This cap closes the rod end of an air cylinder, guides the rod and lets air in. Heights are from its joint with the barrel, outward positive.
- Barrel: 25 mm bore, lead-in 1.1 mm long; 40 mm square outline, R7, with three switch slots and a port strip to continue. An O-ring 23 x 1.2 seals the bore.
- Piston: its buffers, on radii 7.9 to 10.3 mm, stop at -2.6. Its lip, which lies beyond radius 11.6, ends 1.8 mm short of them. Air must enter inside the buffers.
- Rod: 10 mm, in a pressed bush 10 x 12 x 8. A snap-in seal has a foot 16.2 x 4.2, a 14.2 neck and 6 mm total height; its wiper must stand clear of the cap.
- Four M8 x 1 screws on a 26 mm square: heads 12.4 x 7.2, below the outer face; shanks 15 mm, barrel tapped 12 deep.
- One M5 port in the strip.

Proof pressure is 15 bar.

The cap is a slice of solid 6061-T6 profile. Spigot, bush seat and seal groove are turned in one chucking, because rod and bore must share an axis.

The bush ends at 5.75 mm against a 0.95 mm shoulder. The 4.2 mm seal groove and a 1.6 mm collar follow, which makes the cap 12.5 mm thick. The 6 mm seal then stands 0.2 mm proud and throws dirt clear.

The O-ring groove starts at -1.1, behind the barrel's lead-in. The stop face is dished 0.8 mm into the spigot, so the spigot can hold the groove while the buffers land at -2.6. The piston's lip is still 1.0 mm off the rim when the buffers touch.

The bush blocks a straight air drilling, so air turns into a 3 mm wide flute along the bush's back. It opens within radius 7.5 mm, inside the buffers. The screw pockets are 7.4 mm deep, which hides the heads by 0.2 mm and leaves a 5.1 mm ledge.

CAD program (CadQuery, mm):

```python
"""Front cap."""

import math
import cadquery as cq

BORE = 25
BODY = 40
CORNER_R = 7
BAND_W = 19
BAND_ROOT_W = 19.8
BAND_H = 1.5
BAND_R = 0.6
DIE_R = 0.4
SLOT_MOUTH = 5.4  # T-slot for type 8 proximity switches
SLOT_W = 6.5
SLOT_LIP = 1.6
SLOT_DEPTH = 4.8
SLOT_MOUTH_R, SLOT_LIP_R = 0.7, 0.25
SLOT_SIDES = (0, 90, 180)
SQUARE = 26  # UNITOP mounting pattern of the 25 mm bore; its M5 threads are inside the M8 screws
EDGE = 0.25
LEAD = 0.3  # lead-in chamfer of the bush seat and the screw holes
BAND_Y = -(BODY / 2 + BAND_H)
CORNERS = [(x * SQUARE / 2, y * SQUARE / 2) for x, y in ((1, 1), (-1, 1), (-1, -1), (1, -1))]
M5 = 5
M5_CORE = 4.2
DRILL_POINT = 118
BORE_LEAD = 1.1
CAP_T = 12.5
POCKET_D = 12.9
POCKET_DEPTH = 7.4  # the heads stay under the mounting face
POCKET_OPEN = 10.6  # from here outward the pocket is open to the corner
TIP_R = 0.5
LEDGE_T = CAP_T - POCKET_DEPTH
SCREW_HOLE = 8.5
SPIGOT_D = BORE - 0.05
O_GROOVE_D, O_GROOVE_W = 23.2, 1.6  # 25% squeeze as drawn
O_GROOVE_Z = BORE_LEAD  # the groove begins behind the barrel's lead-in
SPIGOT_L = O_GROOVE_Z + O_GROOVE_W + 0.7
STOP_D, STOP_L = 21.3, 2.6  # the buffers land on a face that is dished into the spigot
DISH_DEPTH = SPIGOT_L - STOP_L
PORT_FROM_FACE = 8  # M5 ports to ISO 16030
PORT_Z = CAP_T - PORT_FROM_FACE
PORT_TAP = 6
PORT_DRILL = 8
PORT_SINK = 5.4
AIRWAY_D = 2.5
FLUTE_W, FLUTE_END = 3, 5.5  # the front airway runs along the back of the bush, and opens inside the ring of buffers
SEAL_OPENING = 14.2
SEAL_COLLAR, COLLAR_EDGE = 1.6, 0.2
SEAL_GROOVE_D, SEAL_GROOVE_W = 16.2, 4.2  # the usual closed groove of a snap-in seal-wiper for a 10 mm rod
SEAL_FLOOR = CAP_T - SEAL_COLLAR - SEAL_GROOVE_W
ROD_HOLE = 11
BUSH_D = 12
BUSH_L = 8
BUSH_Z = 0.35 - STOP_L
FRONT_AIRWAY = -BAND_Y - BUSH_D / 2 - 0.7


def point_length(d):
    """Length of a drill's point."""
    return d / 2 / math.tan(math.radians(DRILL_POINT / 2))


def turned(plane, *points):
    """A solid of (radius, height) points, revolved about the plane's y axis."""
    return plane.polyline(points).close().revolve(360, (0, 0, 0), (0, 1, 0))


def drilling(plane, d, depth):
    """A drilled hole that goes in along the plane's y axis."""
    return turned(plane, (0, 0), (d / 2, 0), (d / 2, depth), (0, depth + point_length(d)))


def body(height):
    """The rounded square with the port band."""
    band = (
        cq.Workplane("XY")
        .polyline([(-BAND_ROOT_W / 2, -BODY / 2), (-BAND_W / 2, BAND_Y), (BAND_W / 2, BAND_Y), (BAND_ROOT_W / 2, -BODY / 2)])
        .close()
        .extrude(height)
    )
    return (
        cq.Workplane("XY")
        .rect(BODY, BODY)
        .extrude(height)
        .edges("|Z")
        .fillet(CORNER_R)
        .union(band)
        .edges("|Z and <Y")
        .fillet(BAND_R)
        .edges("|Z")
        .filter(lambda e: abs(abs(e.Center().x) - BAND_ROOT_W / 2) < 1e-6)
        .fillet(DIE_R)
    )


def sensor_slot():
    """A T-slot, with rounded lips."""
    face, under_lip = BODY / 2, BODY / 2 - SLOT_LIP
    side = [(face - SLOT_DEPTH, SLOT_W / 2), (under_lip, SLOT_W / 2), (under_lip, SLOT_MOUTH / 2), (face, SLOT_MOUTH / 2), (face, SLOT_W), (face + 1, SLOT_W)]
    return (
        cq.Workplane("XY")
        .polyline([(x, -y) for x, y in side] + side[::-1])
        .close()
        .extrude(CAP_T)
        .edges("|Z and <X")
        .fillet(DIE_R)
        .edges("|Z")
        .filter(lambda e: abs(e.Center().x - face) < 1e-6 and abs(e.Center().y) < SLOT_W / 2)
        .fillet(SLOT_MOUTH_R)
        .edges("|Z")
        .filter(lambda e: abs(e.Center().x - under_lip) < 1e-6)
        .fillet(SLOT_LIP_R)
    )


def is_tip(edge):
    """Whether an upright edge is a tip of a pocket's wall, away from the port side."""
    c = edge.Center()
    return abs(min(abs(c.x), abs(c.y)) - POCKET_OPEN) < 1e-6 and c.y > 0.01 - BODY / 2


def pocketed_body():
    """The cap above the ledge: the outline less the four open screw pockets."""
    pockets = cq.Workplane("XY").pushPoints(CORNERS).circle(POCKET_D / 2).extrude(POCKET_DEPTH)
    openings = (
        cq.Workplane("XY")
        .rarray(2 * POCKET_OPEN + BODY, 2 * POCKET_OPEN + BODY, 2, 2)
        .rect(BODY, BODY)
        .extrude(POCKET_DEPTH)
    )
    return body(POCKET_DEPTH).cut(pockets).cut(openings).edges("|Z").filter(is_tip).fillet(TIP_R)


cap = (
    body(LEDGE_T)
    .union(pocketed_body().translate((0, 0, LEDGE_T)))
    .faces(">Z")
    .edges()
    .chamfer(EDGE)
)
for angle in SLOT_SIDES:
    cap = cap.cut(sensor_slot().rotate((0, 0, 0), (0, 0, 1), angle))

cap = (
    cap.copyWorkplane(cq.Workplane("XY", origin=(0, 0, LEDGE_T)))
    .pushPoints(CORNERS)
    .cskHole(SCREW_HOLE, SCREW_HOLE + 2 * LEAD, 90)
)

# Spigot with its O-ring groove and stop face
root, rim, stop = O_GROOVE_D / 2, SPIGOT_D / 2, STOP_D / 2
cap = cap.union(
    turned(
        cq.Workplane("XZ"),
        (0, 0), (rim, 0), (rim, -O_GROOVE_Z), (root, -O_GROOVE_Z), (root, -O_GROOVE_Z - O_GROOVE_W), (rim, -O_GROOVE_Z - O_GROOVE_W),
        (rim, EDGE - SPIGOT_L), (rim - EDGE, -SPIGOT_L), (stop + DISH_DEPTH, -SPIGOT_L), (stop, -STOP_L), (0, -STOP_L),
    )
)

# Port
port = cq.Workplane("XY", origin=(0, BAND_Y, PORT_Z))
cap = (
    cap.cut(drilling(port, M5_CORE, PORT_DRILL))
    .cut(drilling(port, AIRWAY_D, FRONT_AIRWAY))
    .cut(turned(port, (0, 0), (PORT_SINK / 2, 0), (M5 / 2, (PORT_SINK - M5) / 2), (M5 / 2, PORT_TAP), (0, PORT_TAP)))
)

# Bush seat, shoulder, seal groove and opening
seat, hole, groove, opening = BUSH_D / 2, ROD_HOLE / 2, SEAL_GROOVE_D / 2, SEAL_OPENING / 2
ledge = CAP_T - SEAL_COLLAR
cap = cap.cut(
    turned(
        cq.Workplane("XZ"),
        (0, -STOP_L), (seat + LEAD, -STOP_L), (seat, LEAD - STOP_L), (seat, BUSH_Z + BUSH_L), (hole, BUSH_Z + BUSH_L),
        (hole, SEAL_FLOOR), (groove, SEAL_FLOOR), (groove, ledge), (opening + COLLAR_EDGE, ledge), (opening, ledge + COLLAR_EDGE),
        (opening, CAP_T - EDGE), (opening + EDGE, CAP_T), (0, CAP_T),
    )
)

# Air flute in the wall of the bush seat
flute = (
    cq.Workplane("XY", origin=(0, 0, FLUTE_END))
    .center(0, -seat / 2)
    .slot2D(seat + FLUTE_W, FLUTE_W, 90)
    .extrude(-FLUTE_END - SPIGOT_L)
)

result = cap.cut(flute)
```
